At the front of a small racing drone, one piece holds a pilot's camera and carries an action camera above it. Measured from midway between the two front spacers, on the floor plate, the spacers are knurled, 3.5 mm across, 20.4 mm apart and 25 mm tall, and a roof plate rests on them that reaches 3.2 mm forward. The floor runs on ahead as two straight strips, each from 9.2 to 13 mm off the middle, joined in front by a half ring of 13 mm outer and 9.2 mm inner radius about a point 20.7 mm forward. The pilot's camera is 14 mm wide, takes an M2 screw on each side, and looks upward because the craft flies nose-down. The action camera weighs 80 g and has two 3 mm fingers, 3.2 mm apart and of 7.5 mm radius, on an M5 bolt. Expect 8 N downward in a landing and a 20 N knock from the front. We need 300 a year, with no money for a mould.

Without a mould, a hollow shape with undercuts is best printed. PA12 powder needs no supports, and the room inside is open to the rear and below, so loose powder falls out. PA12 is tough, though it damps the cameras less than a rubbery print would.

Two sleeves on each spacer are drilled to 3.4 mm, so the knurl bites without screws or glue. They have a lead-in below and walls of 1.1 mm. Their overall height of 25.1 mm lets the plates nip the nose as well.

Inside, bosses 14.4 mm apart hold the pilot's camera, behind a 17.4 x 28 mm opening that is tilted 35 degrees upward. On top, three lugs with 3.2 mm gaps and a 5.2 mm bore take the action camera, and the gaps are cleared to 7.8 mm radius for its fingers. The lugs blend into the raised rim in front of them. The knock is still to be tested.

The part in CadQuery (millimetres):

```python
"""Camera nose."""

import math
import cadquery as cq

BAY_H = 25
M2_CLEAR = 2.2
NIP = 0.05  # the sleeves stand proud of the standoffs at each end, so that the plates clamp them
NOSE_POST = (10.2, 26.8)
CHIN_Y = 47.5
NOSE_HALF = 13
PANEL_HALF = 11
ROOM_HALF = 9.2
LENS_HALF = 8.7
SLEEVE_D = 3.4  # drilled; the standoffs' knurl is 0.1 wider and bites 0.05 into each side
SLEEVE_LEAD = 0.3
SLEEVE_H = BAY_H + 2 * NIP
SLEEVE_HALF = NOSE_HALF - NOSE_POST[0]
SLEEVE_Z = (6.5, 20)
CHIN_REACH = CHIN_Y - NOSE_POST[1]
FACE_TILT = 45
FACE_CENTRE = (30.9, 14.8)
FACE_LENGTH = 17.3
FACE_WALL = 2.4
EAVES_Y = 12.5
ROOF_RISE = 2
CEILING_Z = 23.5
VAULT_RISE = 1.6
RIM_TILT = 35
RIM_CENTRE = (29.5, 22)
RIM_LENGTH = 32
RIM_WALL = 2
RIM_DEPTH = 10
EDGE_R = 0.7
PANEL_SILL = [(3.7, SLEEVE_Z[0]), (7.7, 3, 3), (26, 3, 15), (35, 5.7, 0)]
PANEL_TOP = [(17.2, 23.5, 1), (11.2, SLEEVE_Z[1], 4)]
SILL_RISE = 1
REAR_WINDOW = [(4.2, SLEEVE_Z[0], 2), (10.7, 13, 3), (10.7, SLEEVE_Z[1], 1)]
CHIN_WINDOW = [(20, 7.6, 1.5), (24.3, 3.2, 2), (33.5, 5.8, 0.5), (26, 12.6, 0.6)]
LEDGE_BASE = [(30.5, 0.5), (34.3, 5)]
LEDGE_Z = 4.4
LEDGE_LIP = [(2, 30.5), (5, 26.4), (8, 25.6)]  # (across, forward)
CAMERA_W = 14  # nano FPV camera, held by two M2 screws
CAMERA_PLAY = 0.4
CAMERA_AT = (21.2, 16)
CAMERA_BOSS_D = (9, 5)
CAMERA_HEAD_D = 4.5
CAMERA_HEAD_DEPTH = 1.2
LUG_AT = (10.1, 34.7)
LUG_R = 6.4
LUG_HALF = 9.4
LUG_LEAN = 22
LUG_T = 3  # action camera mount: 3 mm fingers, 3.2 mm gaps, M5 bolt
LUG_GAP = 3.2
LUG_HOLE_D = 5.2
LUG_RIM = 1.1
LUG_RECESS = 1.9
LUG_RECESS_R = 2
LUG_EDGE_R = 0.4
LUG_BLEND_R = 1.8
LUG_ROOT_Z = 29
FINGER_R = 7.8  # clears the R7.5 fingers of an action camera
FINGER_FLOOR = 1.6
SIDES = (1, -1)


def outline(corners, x=0):
    """A closed side outline at x, through (y, z) or (y, z, corner radius)."""
    points = [cq.Vector(*c[:2]) for c in corners]
    sketch = cq.Workplane("YZ", origin=(x, 0, 0))
    for i, (point, corner) in enumerate(zip(points, corners)):
        radius = corner[2] if len(corner) > 2 else 0
        back = (points[i - 1] - point).normalized()
        ahead = (points[(i + 1) % len(points)] - point).normalized()
        half_angle = back.getAngle(ahead) / 2
        start = point + back * (radius / math.tan(half_angle))
        sketch = sketch.lineTo(start.x, start.y) if i else sketch.moveTo(start.x, start.y)
        if radius:
            middle = point + (back + ahead).normalized() * (radius / math.sin(half_angle) - radius)
            end = point + ahead * (radius / math.tan(half_angle))
            sketch = sketch.threePointArc((middle.x, middle.y), (end.x, end.y))
    return sketch.close()


def tilted(centre, tilt):
    """A plane that faces forward and up; its y runs up the slope."""
    return cq.Plane((0, *centre), (-1, 0, 0), (0, math.cos(math.radians(tilt)), math.sin(math.radians(tilt))))


def chin(radius, face):
    """The rounded chin, from the bottom plate's nose up to the lower end of the sloping face."""
    half_discs = [
        cq.Workplane(plane).moveTo(-radius, 0).threePointArc((0, -radius), (radius, 0)).close().val()
        for plane in (tilted((CHIN_REACH, 0), 90), face)
    ]
    return cq.Solid.makeLoft(half_discs, True)


def lug_profile(radius, foot_z, foot_r=0, x=0):
    """A lug from the side: upright at the back, round on top, leaning at the front."""
    lean = math.radians(LUG_LEAN)
    heel_y, apex_z = LUG_AT[0] - radius, LUG_AT[1] + radius / math.tan(lean / 2)
    toe_y = heel_y + (apex_z - foot_z) * math.tan(lean)
    return outline([(heel_y, foot_z, foot_r), (toe_y, foot_z, foot_r), (heel_y, apex_z, radius)], x)


def lug_gaps(width):
    """The two gaps between the lugs."""
    return (
        cq.Workplane("XY", origin=(0, LUG_AT[0], LUG_ROOT_Z))
        .rarray(LUG_T + LUG_GAP, 1, 2, 1)
        .box(width, 4 * LUG_R, 2 * LUG_R + 1, centered=(True, True, False))
    )


def lugs(rim_body):
    """The three lugs on their common root: their fronts blend into the rim, and their edges are rounded."""
    blend_half = LUG_HALF - LUG_EDGE_R
    blend = (
        lug_profile(LUG_R, BAY_H, x=-blend_half)
        .extrude(2 * blend_half)
        .union(rim_body)
        .edges("%ELLIPSE")
        .edges(">Z")
        .fillet(LUG_BLEND_R)
        .cut(lug_gaps(LUG_GAP + 2 * LUG_EDGE_R))
    )
    return (
        lug_profile(LUG_R, BAY_H, x=-LUG_HALF)
        .extrude(2 * LUG_HALF)
        .cut(lug_gaps(LUG_GAP))
        .edges("not |X")
        .filter(lambda e: e.Center().z > LUG_ROOT_Z + LUG_EDGE_R)
        .fillet(LUG_EDGE_R)
        .union(blend)
        .union(rim_body)
    )


face, rim = tilted(FACE_CENTRE, FACE_TILT), tilted(RIM_CENTRE, RIM_TILT)
brow = face.toWorldCoords((0, FACE_LENGTH)).toTuple()[1:]
inner_centre = face.toWorldCoords((0, 0, -FACE_WALL)).toTuple()[1:]
inner_face = tilted(inner_centre, FACE_TILT)
inner_brow = (inner_centre[0] - (CEILING_Z - inner_centre[1]) * math.tan(math.radians(FACE_TILT)), CEILING_Z)
lug_rear, rear = LUG_AT[0] - LUG_R, -SLEEVE_HALF
side = [(0, 0), (CHIN_REACH, 0), FACE_CENTRE, brow, (EAVES_Y, BAY_H, 8), (0, BAY_H)]
room = [(rear, 0), (CHIN_REACH, 0), inner_centre, inner_brow, (lug_rear, CEILING_Z), (lug_rear, BAY_H), (rear, BAY_H)]
panels = [
    [(rear, SLEEVE_Z[0]), PANEL_SILL[0], *[(y, z + rise, r) for y, z, r in PANEL_SILL[1:]], *PANEL_TOP, (rear, SLEEVE_Z[1])]
    for rise in (SILL_RISE, 0)
]
windows = [[(rear, SLEEVE_Z[0]), *REAR_WINDOW, (rear, SLEEVE_Z[1])], CHIN_WINDOW]
outer_chin, inner_chin = chin(NOSE_HALF, face), chin(ROOM_HALF, inner_face)
rim_body = cq.Workplane(rim).slot2D(RIM_LENGTH, 2 * (LENS_HALF + RIM_WALL), 90).extrude(-RIM_DEPTH)
lug_block = lugs(rim_body)
finger_room = (
    cq.Workplane("YZ", origin=(-LUG_GAP / 2, *LUG_AT))
    .circle(FINGER_R)
    .extrude(LUG_GAP)
    .edges("%CIRCLE")
    .fillet(LUG_EDGE_R)
)
lens_opening = (
    cq.Workplane(rim)
    .slot2D(RIM_LENGTH - 2 * RIM_WALL, 2 * LENS_HALF, 90)
    .extrude(-2 * RIM_DEPTH)
    .cut(cq.Workplane("YZ", origin=(-NOSE_HALF, *LUG_AT)).circle(FINGER_R + FINGER_FLOOR).extrude(2 * NOSE_HALF))
)

# Shell and chin, with a rounded edge along the sloping face
nose = (
    outline(side, -NOSE_HALF)
    .extrude(2 * NOSE_HALF)
    .union(cq.Workplane(obj=outer_chin))
    .faces(cq.selectors.DirectionMinMaxSelector(face.zDir))
    .edges("not >Z")
    .fillet(EDGE_R)
)

# Roof, pitched from the eaves up to the lugs
roof = (
    cq.Workplane("XZ", origin=(0, lug_rear, 0))
    .polyline([(-NOSE_HALF, BAY_H), (NOSE_HALF, BAY_H), (LUG_HALF, BAY_H + ROOF_RISE), (-LUG_HALF, BAY_H + ROOF_RISE)])
    .close()
    .extrude(lug_rear - brow[0] + EDGE_R)
)
nose = nose.union(roof)

# Lugs and raised rim, with a recess in each outer lug
nose = nose.union(lug_block)
for way in SIDES:
    recess = lug_profile(LUG_R - LUG_RIM, BAY_H + ROOF_RISE, LUG_RECESS_R, way * (LUG_HALF - LUG_RECESS))
    nose = nose.cut(recess.extrude(way * LUG_RECESS))

# Lens opening, and camera room that is open to the rear and below
vault_half = ROOM_HALF - VAULT_RISE / math.tan(math.radians(30))
vault = (
    cq.Workplane("XZ")
    .polyline([
        (-ROOM_HALF, CEILING_Z),
        (ROOM_HALF, CEILING_Z),
        (vault_half, CEILING_Z + VAULT_RISE),
        (-vault_half, CEILING_Z + VAULT_RISE),
    ])
    .close()
    .extrude(-EAVES_Y)
)
nose = (
    nose.cut(outline(room, -ROOM_HALF).extrude(2 * ROOM_HALF))
    .cut(vault)
    .cut(cq.Workplane(obj=inner_chin))
    .cut(lens_opening)
    .faces(cq.selectors.DirectionMinMaxSelector(rim.zDir))
    .edges()
    .fillet(EDGE_R)
)

# Sleeves for the two front standoffs
sleeves = (
    cq.Workplane("XY")
    .rarray(2 * NOSE_POST[0], 1, 2, 1)
    .box(2 * SLEEVE_HALF, 2 * SLEEVE_HALF, SLEEVE_H, centered=(True, True, False))
    .edges("|Z")
    .fillet(2 * EDGE_R)
)
nose = nose.union(sleeves)
for z in (0, SLEEVE_Z[1]):
    nose = (
        nose.copyWorkplane(cq.Workplane(cq.Plane((0, 0, z), (1, 0, 0), (0, 0, -1))))
        .rarray(2 * NOSE_POST[0], 1, 2, 1)
        .cskHole(SLEEVE_D, SLEEVE_D + 2 * SLEEVE_LEAD, 90, SLEEVE_Z[0])
    )

# Two ledges inside the chin
for way in SIDES:
    sections = [outline([*LEDGE_BASE, (y, LEDGE_Z)], way * x).val() for x, y in LEDGE_LIP]
    nose = nose.union(cq.Workplane(obj=cq.Solid.makeLoft(sections, True)))

# Side windows and the action camera's bolt hole
for window in windows:
    nose = nose.cut(outline(window, -NOSE_HALF).extrude(2 * NOSE_HALF))
nose = nose.cut(cq.Workplane("YZ", origin=(-NOSE_HALF, *LUG_AT)).circle(LUG_HOLE_D / 2).extrude(2 * NOSE_HALF))

# Room for the action camera's fingers, with a radius at the lugs' roots
for way in SIDES:
    nose = nose.cut(finger_room.translate((way * (LUG_T + LUG_GAP) / 2, 0, 0)))

for way in SIDES:
    # Sunk side panel with a sloping sill
    sections = [outline(panel, way * half).val() for half, panel in zip((PANEL_HALF, NOSE_HALF), panels)]
    nose = nose.cut(cq.Workplane(obj=cq.Solid.makeLoft(sections, True)))
    # Camera boss with a counterbored screw hole
    boss = cq.Solid.makeCone(
        CAMERA_BOSS_D[0] / 2,
        CAMERA_BOSS_D[1] / 2,
        ROOM_HALF - (CAMERA_W + CAMERA_PLAY) / 2,
        cq.Vector(way * ROOM_HALF, *CAMERA_AT),
        cq.Vector(-way, 0, 0),
    )
    nose = (
        nose.union(cq.Workplane(obj=boss))
        .copyWorkplane(cq.Workplane(cq.Plane((way * PANEL_HALF, *CAMERA_AT), (0, 1, 0), (way, 0, 0))))
        .pushPoints([(0, 0)])
        .cboreHole(M2_CLEAR, CAMERA_HEAD_D, CAMERA_HEAD_DEPTH, PANEL_HALF)
    )

result = nose
```
